- A sliding foot that steadies a two-wheeled floor toy, fitted once in front and once behind: 100,000 a year.
- Datum: the seat in the toy's underside, against which the foot's shoulder rests.
- The foot must reach 3 mm below the seat.
- Seat opening: 5.5 x 4.3 mm at the seat, narrowing to 5.4 x 4.2 mm, 5.8 mm deep, with free space behind it.
- The rear seat lies at the bottom of a round recess, 9.4 mm across.
- It slides over hard floors in every direction and rides up mat edges of 2.5 mm.
- A cat may put up to 60 N on one foot.
- It goes in from below by hand, without tools.

Sliding on floors for years asks for low friction and little wear, and going in by hand asks for springy legs. Acetal offers both.

The head is 9 mm across. A flat sole of 2 mm runs into a 3 mm radius and then a steep flank, so the foot can mount a mat edge from any side. With 60 N on the sole alone the pressure is 19 MPa, which acetal bears.

Two prongs, 4 mm wide and 1.2 mm thick, pass through the opening, and their 0.6 mm barbs catch behind it with 0.2 mm of play. Going in, each tip bends by about 0.5 mm. Over 6 mm of length that is 1.5 x 1.2 x 0.5 / 36 = 2.5% strain, which is acceptable for a single snap.

The mould parts through the axis, across the prongs, so the barbs need no slide.

The part in CadQuery (millimetres):

```python
"""Skid. Its shoulder lies at z = 0; the prongs spring along Y."""

import math

import cadquery as cq

RIB_DRAFT = 0.6
ROOT = 0.5  # how far the prongs are sunk into the head
FLOOR_GAP = 3
SKID_D = 9
SKID_SOLE_D = 2
SKID_TIP_R = 3
PRONG_SPAN = 5.2
PRONG_W = 4
PRONG_T = 1.2
PRONG_L = 6
PRONG_BARB = 0.6
PRONG_TIP = 1.8

outer, inner = PRONG_SPAN / 2, PRONG_SPAN / 2 - PRONG_T


def tip(angle):
    """Point on the tip arc, the given angle on from the sole."""
    a = math.radians(angle)
    return (SKID_SOLE_D / 2 + SKID_TIP_R * math.sin(a), -FLOOR_GAP + SKID_TIP_R * (1 - math.cos(a)))


head = (
    cq.Workplane("XZ")
    .moveTo(0, -FLOOR_GAP)
    .lineTo(SKID_SOLE_D / 2, -FLOOR_GAP)
    .threePointArc(tip(29), tip(58))
    .lineTo(SKID_D / 2, -0.4)
    .lineTo(SKID_D / 2, 0)
    .lineTo(0, 0)
    .close()
    .revolve(360, (0, 0), (0, 1))
)

prong = (
    cq.Workplane("YZ")
    .polyline([
        (inner, -ROOT), (outer, -ROOT), (outer, PRONG_L), (outer + PRONG_BARB, PRONG_L), (outer + PRONG_BARB, PRONG_L + 0.3),
        (outer - 0.3, PRONG_L + PRONG_TIP), (inner, PRONG_L + PRONG_TIP),
    ])
    .close()
    .extrude(PRONG_W / 2, both=True, taper=RIB_DRAFT)
)

result = head.union(prong).union(prong.mirror("XZ"))
```
